Each coil side in a 200 V servo motor's stator needs insulating from the steel and from the next coil, which may belong to another phase. That makes 24 a motor, 480,000 a year.

Take the motor's axis as origin and the tooth along x. The tooth's flank is at y = 3 mm, the back of its tip at x = 23.1 and the yoke at x = 33. The slot's middle line runs at 15 degrees from the tooth, and the next coil, insulated the same way, lies beyond it. Toward the rotor the slot is open by 2.4 mm, and no wire may escape there. Steel corners have 0.4 mm radius.

The core is 49 mm long. At its ends, moulded saddles on the tooth stand 2 mm high. The coil is wound after this part is in, while the slot is still open at the side, and needs 35 mm² of room. Class F.

Space decides this one: whatever the insulation takes, the copper loses. It is 0.2 mm polyester film faced with aramid for class F, cut on a steel-rule die and creased hot.

- The film goes all round the coil side: along the tooth's tip, its flank and the yoke, and back down the slot's middle. With the neighbour's liner, at least two films part the phases.
- It must be open for winding, so it ends in a short lip at the tip and a long flap from the yoke. After winding the flap folds over the lip and laps it by about 3.5 mm. That also shuts the slot's mouth.
- The flap stays 0.05 mm short of the middle line, so that the next liner has its half.
- It is 52 mm long. The 1.5 mm that stands out at each end covers the steel's edge and stays below the 2 mm saddles.

The model, in CadQuery:

```python
"""Slot liner. It wraps one side of a coil all round, so that two films part the phases and no turn can leave the slot."""

import math
import cadquery as cq

TEETH = 12
LAMINATIONS = 140
LAMINATION_T = 0.35
TOOTH_WIDE = 6
TIP_BACK = 23.1
YOKE = 33
SLOT_R = 0.4
LINER_T, LINER_OVER, LINER_LAP, LINER_PLAY = 0.2, 1.5, 3.5, 0.05
TOOTH_ANGLE = 360 / TEETH
STACK = LAMINATIONS * LAMINATION_T
GLUE = 0.03


def tan(degrees):
    return math.tan(math.radians(degrees))


def above(z):
    return cq.Workplane("XY").workplane(offset=z)


def beside_slot_middle(u, gap):
    """The point at u along the tooth on +x that lies gap short of the next slot's middle."""
    return (u, u * tan(TOOTH_ANGLE / 2) - gap / math.cos(math.pi / TEETH))


def liner_path(inset=0.0):
    """The film's corners, inset from its outside: its lip, the tooth's tip, its flank, the yoke, and the flap that laps over the lip."""
    flap, lip, flank = LINER_PLAY + inset, LINER_PLAY + LINER_T + GLUE + inset, TOOTH_WIDE / 2 + inset
    tip, yoke, drift = TIP_BACK + inset, YOKE - inset, inset * math.sin(math.pi / TEETH)
    return [beside_slot_middle(TIP_BACK + LINER_LAP + 0.5 + drift, lip), beside_slot_middle(tip, lip), (tip, flank), (yoke, flank),
            beside_slot_middle(yoke, flap), beside_slot_middle(TIP_BACK + 0.5 + drift, flap)]


def round_bends(body, path, radius):
    """Rounds the upright edges at the path's corners, but not at its two ends."""
    return (
        body.edges("|Z")
        .filter(lambda e: any(math.dist((e.Center().x, e.Center().y), corner) < 1e-3 for corner in path[1:-1]))
        .fillet(radius)
    )


outside, inside = liner_path(), liner_path(LINER_T)
liner = above(-STACK / 2 - LINER_OVER).polyline(outside + inside[::-1]).close().extrude(STACK + 2 * LINER_OVER)
liner = round_bends(liner, inside, SLOT_R - LINER_T)
liner = round_bends(liner, outside, SLOT_R)

result = liner
```
